A fitter sets a transformer's output voltage by joining neighbouring screw terminals. The joining piece is yours.

Four M4 screws stand in a row at 11.1 mm pitch, each in a bay 9.6 mm wide. The barriers between them are 1.5 mm thick and end 9.3 mm in front of the screws' axes. The screws are only slackened, never removed, so the piece must come in from the front under their clamps.

There are two settings. Either one piece joins each outer pair of screws, and the two must then stay 8 mm apart wherever no barrier lies between them; or both lie on top of each other on the middle pair. The screws allow 2 mm for that stack. In either setting a piece carries at most 3.13 A. Each transformer has two, so 20,000 a year.

To slide under slackened screws, the link needs open forks rather than holes. Each fork is 9 mm wide, to fit the bay, with a 4.3 mm slot open to the rear for the M4 screw.

A bridge joins the forks round the end of the barrier, 0.2 mm clear of it in the middle. At the barrier's corners the link's inner radii leave only 0.02 mm, but if they touch, the open slots let the link sit slightly further forward. The bridge is 2 mm wide in 0.8 mm brass: 1.6 mm² for 3.13 A, or 2 A/mm². Two links stacked make 1.6 mm, within the screws' 2 mm.

The forks together span 20.1 mm. At that width, two links 22.2 mm apart would have only 2.1 mm between them. Inside the bays a barrier fills that gap, but in front nothing does. The outline therefore tapers to 13 mm at the bridge, which leaves 9.2 mm when both links are centred. A taper to 14 mm would leave 8.2 mm, but that is not enough: the 4.3 mm slots let each link shift 0.15 mm on its M4 screws, and two links pushed toward each other would be 7.9 mm apart, 0.1 mm short. At 13 mm they are still 8.9 mm apart when pushed together, with room for links clamped slightly askew.

The flat outline, with 0.8 mm corner radii, is blanked in one stroke and tinned.

The part in CadQuery (millimetres):

```python
"""Link."""

import cadquery as cq

BAY_PITCH = 11.1
BLOCK_FRONT = 30.3
SCREW_X = 21
LINK_T, FORK_W, FORK_SLOT, LINK_W, LINK_TAPER, LINK_BRIDGE = 0.8, 9, 4.3, 13, 3.5, 2
LINK_GAP = BLOCK_FRONT + 0.2 - SCREW_X
LINK_HALF = [(LINK_GAP + LINK_BRIDGE, LINK_W / 2), (FORK_W / 2 + LINK_TAPER, LINK_W / 2), (FORK_W / 2, (BAY_PITCH + FORK_W) / 2),
             (-FORK_W / 2, (BAY_PITCH + FORK_W) / 2), (-FORK_W / 2, (BAY_PITCH + FORK_SLOT) / 2), (FORK_SLOT / 2, (BAY_PITCH + FORK_SLOT) / 2),
             (FORK_SLOT / 2, (BAY_PITCH - FORK_SLOT) / 2), (-FORK_W / 2, (BAY_PITCH - FORK_SLOT) / 2), (-FORK_W / 2, (BAY_PITCH - FORK_W) / 2),
             (LINK_GAP, (BAY_PITCH - FORK_W) / 2)]

link = (
    cq.Workplane("XY")
    .polyline(LINK_HALF + [(x, -y) for x, y in reversed(LINK_HALF)])
    .close()
    .extrude(LINK_T)
    .edges("|Z")
    .fillet(LINK_T)
)

result = link
```
